- Ties two upright lug plates, which carry a jaw cylinder, directly to the screws of a grapple's slewing ring.
- Datum: the turning axis and the underside of the frame disc.
- The lug plates' inner faces lie 88 mm either side of the middle plane; the piece fits between them, under the disc.
- Three M16 screws come down through the disc on a radius of 252 mm, at 0 and ±15 degrees, and end 37 mm below the datum.
- Room for the cylinder's head starts 340 mm from the axis.
- Each screw may pull with 94 kN.
- Quantity: 240 a year.

I treat the piece as a beam 176 mm long, held at the lug plates and pulled by three screws at 0 and ±65 mm. The moment in the middle is 141 × 88 - 94 × 65 = 6.3 kN m. A section of 120 × 40 mm, less the 16 mm hole, sees 226 MPa. At 30 mm thickness it would be about 400 MPa, more than S355 bears. The 40 mm also gives the screws 37 mm of thread, over twice their diameter.

It runs from 210 to 330 mm from the axis, so it stops 10 mm short of the cylinder's room and keeps the holes' centres at least 33 mm from its inner edge. Plasma cuts the rectangle. The three holes are drilled and tapped through the disc after welding, as a seam would shift them.

The model, in build123d:

```python
"""Frame brace. x = 0 is its inner edge, 210 mm from the turning axis; z = 0 is its lower face, 40 mm below the underside of the disc."""

from collections import namedtuple
from math import cos, radians, sin, tan
from build123d import *

def polar(r, angle):
    return r * cos(radians(angle)), r * sin(radians(angle))


Bore = namedtuple("Bore", "at way d depth thread thread_depth seat", defaults=(None, 0, None))
Thread = namedtuple("Thread", "d pitch drill")
M16 = Thread(16, 2, 14)
LARGEST_TWIST_DRILL = 25  # wider holes have flat floors
DOWN = (0, 0, -1)


def tapped(at, way, thread, thread_depth, depth=None, seat=None):
    return Bore(at, way, thread.drill, depth or thread_depth, thread, thread_depth, seat)


INNER_BOLTS = [polar(252, 15 * k) for k in range(24)]
LUG_Y = 88
BRACE_X, BRACE_L, BRACE_T = 210, 120, 40  # between the lug plates, under the ring: they take the cylinders' load straight to its screws


def half_section(points):
    """The face through (radius, height) points, to be revolved about Z."""
    return Face(Wire.make_polygon([(r, 0, z) for r, z in points]))


def drill_point(d):
    return 0 if d > LARGEST_TWIST_DRILL else d / 2 / tan(radians(59))


def drill(holes):
    """Cuts holes in the part that is being built; threads are plain, at their major diameter."""
    tools = []
    for hole in holes:
        steps = [hole.seat, hole.thread and (hole.thread.d, hole.thread_depth), (hole.d, hole.depth)]
        points, reached = [(0, -1)], -1
        for d, depth in filter(None, steps):
            points += [(d / 2, reached), (d / 2, depth)] if depth > reached else [(d / 2, depth)]
            reached = depth
        points.append((0, reached + drill_point(hole.d)))
        tools.append(Plane(hole.at, z_dir=hole.way) * Solid.revolve(half_section(points), 360, Axis.Z))
    add(tools, mode=Mode.SUBTRACT)


BRACE_BOLTS = [(x, y) for x, y in INNER_BOLTS if abs(y) < LUG_Y]  # these pass through the disc, and clamp it between race and brace
BRACE_HOLES = [tapped((x - BRACE_X, y, BRACE_T), DOWN, M16, BRACE_T) for x, y in BRACE_BOLTS if x > 0]
length = BRACE_L
width = 2 * LUG_Y
height = BRACE_T
holes = BRACE_HOLES

with BuildPart() as part:
    Box(length, width, height, align=(Align.MIN, Align.CENTER, Align.MIN))
    if holes:
        drill(holes)

result = part.part
```
